This rocking jaw grips a 13 mm punch tang. Depths are in front of the tang's locating face, heights above the punch shoulder. It tilts up to 6.5° about a line 25.5 deep, 46 high, on three 10 mm radius spherical washers at 0 and ±48 sideways, under 16 mm screw heads seated 20 deep. Behind it, above height 33, stands a 13 mm plate, 150 long. An upright 6 x 22 mm axle at 25.5 deep carries an 11.5 mm high cam lever at height 67.2, which swings 121° and pushes with 2.3 kN on a pad 14.4 deep, backed by disc springs. At 76° a pawl in the lever, whose upright stop face ends at height 59.5 and whose tip reaches down to 56.1, must stop it against the jaw's front, 33 deep, until a button lifts the pawl, so that the punch cannot drop. A strip 10 x 4 mm at height 19 grips with 1.8 kN, its face 12.6 deep. Two bars 71 x 8.5 x 6 mm at height 8.7 rest with their backs 18.2 deep and retreat 3.3 mm, each on 4.5 mm sleeves at 25 and 65 sideways, whose M3 screws have 5.7 mm heads that seat 24.2 deep, and on 4.5 mm springs, 8 mm long, at 35 and 55. Two 8 mm opening springs end 16.5 deep at ±24, height 39.

I mill the jaw from C45 flat bar, from both sides, to a section 15 mm thick. Its back clears the plate behind by 2 mm. When it tilts, the top edge, 33.5 mm above the pivot, moves in by 33.5 x sin 6.5° = 3.8 mm and would strike, so the crown is set 3 mm forward and has 5 mm.

Each washer sits in a 90° cone, touching on a 14.1 mm circle. The 13 mm hole behind leaves 1.5 mm round the screw; tilting uses 1.2 mm. Counterbores 18 mm wide let the heads sit flush.

The lever works in a window 62 x 11.9 mm with round ends, which gives it 0.4 mm of play. The 1.75 mm of front face left under the window stops the pawl. The axle hole is reamed through both window walls at once for a press fit, and a vent runs on down to the middle screw hole.

The strip's channel and the 6.3 mm bar channel run out at both ends, so a plain cutter makes them. The bottom edge is bevelled at the front.

The model, in OpenSCAD:

```openscad
// Clamp plate.

$fn = 96;

EPS = 0.01;

LENGTH = 150;
BREAK = 0.5;
TANG_T = 13;
PUNCH_GROOVE_TOP = 12;  // the Euro punch's safety groove, 8 x 3, lies 4 to 12 above its shoulder
M10_BORE = 18;
M3_BORE = 7;
DOWEL_PRESS = 5.99;
DOWEL_CORE = 5.8;
DOWEL_FLOOR = 0.6;  // a vented flat floor just past the reamer stops the axle
DOWEL_VENT = 4;
JAW_FRONT = -30;
JAW_BACK = -15;
JAW_BOTTOM = 3;
KNEE_Z = 17;
TOE_Y = -27;
JOGGLE = 3;
JOGGLE_Z = 56.5;
JOGGLE_R = 2;
CROWN_FRONT = JAW_FRONT - JOGGLE;
CROWN_BACK = JAW_BACK - JOGGLE;
SHOULDER_Z = 68;
CROWN_Z = 79.5;
CROWN_FOOT = 99;
CROWN_TOP = 59;
CROWN_R = 8;
LEVER_Z = 67.2;
WINDOW_L = 62;
WINDOW_W = 11.9;
AXLE_Y = (CROWN_FRONT + CROWN_BACK) / 2;
AXLE_MOUTH = 7.5;
AXLE_L = 22;
PIVOT_PITCH = 48;
PIVOT_Z = 46;
PIVOTS = [for (i = [-1, 0, 1]) [i * PIVOT_PITCH, PIVOT_Z]];
ROCK_Y = -25.5;
BALL_R = 10;
ROCK_HOLE = 13;
CONE_Y = -19;  // 90 degree seats that leave room to rock
CONE_D = 2 * (BALL_R / sin(45) + ROCK_Y - CONE_Y);
STRIP_Z = 19;
STRIP_W = 10;
STRIP_T = 4;
SQUEEZE = 0.4;
STRIP_Y = -TANG_T + SQUEEZE - STRIP_T;  // the empty jaw shuts narrower than a tang; strip and disc springs take that up
BAR_W = 8.5;
BAR_H = 6;
BAR_REACH = 3.3;  // past the tang's face with the jaw empty
BAR_DROP = 0.3;   // under the groove's upper flank
BAR_Y = -TANG_T + BAR_REACH - BAR_W;
BAR_Z = PUNCH_GROOVE_TOP - BAR_DROP - BAR_H / 2;
CHANNEL_W = 6.3;
CHANNEL_Y = BAR_Y - BAR_REACH;
BAR_SCREWS = [for (x = [-65, -25, 25, 65]) [x, BAR_Z]];
BAR_SEAT_Y = -24.2;
SLEEVE_HOLE = 4.8;
OPEN_SPRING_FITTED = 16.5;
OPEN_SEATS = [[-24, 39], [24, 39]];
OPEN_SEAT_D = 11;
BAR_SPRING_FITTED = 8;
BAR_SEATS = [for (x = [-55, -35, 35, 55]) [x, BAR_Z]];
BAR_POCKET = 5;
OPEN_SEAT_Y = -OPEN_SPRING_FITTED;
BAR_POCKET_Y = BAR_Y - BAR_SPRING_FITTED;

// Plane at y that faces the operator; a profile's x, y are x, z.
module front(y) {
    translate([0, y, 0]) rotate([90, 0, 0]) children();
}

// Holes along y, from y0 back to y1.
module drill(points, d, y0, y1) {
    for (p = points)
        front(y1) translate(p) cylinder(d = d, h = y1 - y0);
}

// Hole down from the origin, with a 90 degree mouth.
module countersunk(d, mouth, depth) {
    translate([0, 0, -depth]) cylinder(d = d, h = depth + EPS);
    translate([0, 0, -mouth / 2])
        cylinder(r1 = 0, r2 = mouth / 2 + EPS, h = mouth / 2 + EPS);
}

module oblong(z, length, width) {
    hull()
        for (side = [-1, 1])
            translate([side * (length - width) / 2, z]) circle(d = width);
}

module blank_outline() {
    translate([-LENGTH / 2, JAW_BOTTOM]) square([LENGTH, CROWN_Z - JAW_BOTTOM]);
}

// The open corner above a shoulder and beside the crown's slope.
module shoulder_outline() {
    run = 3 * (CROWN_FOOT - CROWN_TOP) / 2;
    rise = 3 * (CROWN_Z - SHOULDER_Z);
    offset(r = CROWN_R) offset(delta = -CROWN_R)
        polygon([
            [CROWN_FOOT / 2, SHOULDER_Z],
            [LENGTH, SHOULDER_Z],
            [LENGTH, SHOULDER_Z + rise],
            [CROWN_FOOT / 2 - run, SHOULDER_Z + rise]
        ]);
}

// The outline at full depth, with its front edges broken.
module clamp_blank() {
    depth = JAW_BACK - CROWN_FRONT;
    difference() {
        hull() {
            linear_extrude(depth - BREAK) blank_outline();
            linear_extrude(depth) offset(delta = -BREAK) blank_outline();
        }
        for (side = [0, 1]) mirror([side, 0, 0]) {
            translate([0, 0, -EPS])
                linear_extrude(depth + 2 * EPS) shoulder_outline();
            hull() {
                translate([0, 0, depth - BREAK])
                    linear_extrude(EPS) shoulder_outline();
                translate([0, 0, depth])
                    linear_extrude(EPS) offset(delta = BREAK) shoulder_outline();
            }
        }
    }
}

// The crown is set forward, so that the plate can rock.
module side_outline() {
    arc_y = JAW_FRONT - JOGGLE_R;
    arc_z = JOGGLE_Z - JOGGLE_R * tan(22.5);
    polygon(concat(
        [
            [TOE_Y, JAW_BOTTOM],
            [JAW_BACK, JAW_BOTTOM],
            [JAW_BACK, JOGGLE_Z],
            [CROWN_BACK, JOGGLE_Z + JOGGLE],
            [CROWN_BACK, CROWN_Z],
            [CROWN_FRONT, CROWN_Z],
            [CROWN_FRONT, JOGGLE_Z + JOGGLE]
        ],
        [for (i = [9:-1:0])
            [arc_y + JOGGLE_R * cos(5 * i), arc_z + JOGGLE_R * sin(5 * i)]],
        [[JAW_FRONT, KNEE_Z]]
    ));
}

module plate() {
    difference() {
        intersection() {
            front(JAW_BACK) clamp_blank();
            rotate([90, 0, 90])
                linear_extrude(2 * LENGTH, center = true) side_outline();
        }

        front(CROWN_BACK + EPS)
            linear_extrude(CROWN_BACK - CROWN_FRONT + 2 * EPS)
                oblong(LEVER_Z, WINDOW_L, WINDOW_W);

        for (groove = [[STRIP_Y, STRIP_Z, STRIP_W], [CHANNEL_Y, BAR_Z, CHANNEL_W]])
            translate([-LENGTH / 2 - EPS, groove[0], groove[1] - groove[2] / 2])
                cube([LENGTH + 2 * EPS, JAW_BACK - groove[0] + EPS, groove[2]]);

        for (p = PIVOTS) {
            front(JAW_FRONT) translate(p)
                countersunk(M10_BORE, M10_BORE + 2 * BREAK, CONE_Y - JAW_FRONT);
            front(CONE_Y) translate(p)
                countersunk(ROCK_HOLE, CONE_D, JAW_BACK - CONE_Y + EPS);
        }

        drill(BAR_SCREWS, SLEEVE_HOLE, JAW_FRONT, JAW_BACK + EPS);
        drill(BAR_SCREWS, M3_BORE, JAW_FRONT, BAR_SEAT_Y);
        drill(BAR_SEATS, BAR_POCKET, BAR_POCKET_Y, JAW_BACK + EPS);
        drill(OPEN_SEATS, OPEN_SEAT_D, OPEN_SEAT_Y, JAW_BACK + EPS);

        translate([0, AXLE_Y, CROWN_Z]) {
            countersunk(DOWEL_PRESS, AXLE_MOUTH, AXLE_L);
            translate([0, 0, -AXLE_L - DOWEL_FLOOR])
                cylinder(d = DOWEL_CORE, h = AXLE_L + DOWEL_FLOOR + EPS);
            translate([0, 0, PIVOT_Z - CROWN_Z])
                cylinder(d = DOWEL_VENT, h = CROWN_Z - PIVOT_Z + EPS);
        }
    }
}

plate();
```
